An unmanned aircraft's electronics need a common base that rests on four rubber buffers, clear of the drive's vibration. From the centre of the bay, the buffers' M4 studs stand at x = ±88 and y = ±62 mm, and the free room is 220 x 160 mm. A circuit board sits on M3 standoffs at 80 x 50 mm, centred at x = -32, y = -36. The other units are an autopilot of 90 x 45 mm, a converter of 56 x 40, a radio of 50 x 28, a backup battery of 98 x 24 and a regulator of 44 x 22, about 0.6 kg together; they are held by tape. Two 4.5 mm supply leads come up from below near x = 42, y = -52. Five a year.

All the units can lie side by side on one level, so the base is a flat plate with no bends. It is laser-cut from 2 mm 6061-T6 sheet, 188 x 150 mm with 6 mm corners, and weighs 188 x 150 x 2 x 0.0027 = 152 g before its holes. That size reaches past the buffer studs by 6 mm at the sides and 13 mm at the front and rear, and leaves a gap to the bay's walls for cables.

Four 4.5 mm holes take the buffer studs and four 3.4 mm holes the board's standoffs. The taped units need no holes, so another make of radio or converter can be fitted without a new plate.

The supply leads pass a 25 mm hole lined with a rubber grommet; a bare sheet edge would chafe them as the plate moves on its buffers.

CAD program (CadQuery, mm):

```python
"""Avionics tray."""

import cadquery as cq

CLEAR = {3: 3.4, 4: 4.5, 5: 5.5}  # clearance holes, ISO 273


def corners(x, y):
    return [(x, y), (-x, y), (-x, -y), (x, -y)]


def shifted(points, by):
    return [(x + by[0], y + by[1]) for x, y in points]


SHEET_T = 2
TRAY_L = 150
AVIONICS_W = 188
AVIONICS_SCREWS = corners(88, 62)
BOARD_AT = (-32, -36)
BOARD_SCREWS = corners(40, 25)
TRAY_GROMMET, TRAY_GROMMET_AT = (25, SHEET_T, 19, 31), (42, -52)  # hole, panel, bore, flange

tray = (
    cq.Workplane("XY")
    .box(AVIONICS_W, TRAY_L, SHEET_T, centered=(True, True, False))
    .edges("|Z")
    .fillet(6)
)
tray = (
    tray.cut(cq.Workplane("XY").pushPoints(AVIONICS_SCREWS).circle(CLEAR[4] / 2).extrude(SHEET_T))
    .cut(
        cq.Workplane("XY")
        .pushPoints(shifted(BOARD_SCREWS, BOARD_AT))
        .circle(CLEAR[3] / 2)
        .extrude(SHEET_T)
    )
    .cut(
        cq.Workplane("XY")
        .pushPoints([TRAY_GROMMET_AT])
        .circle(TRAY_GROMMET[0] / 2)
        .extrude(SHEET_T)
    )
)

result = tray
```
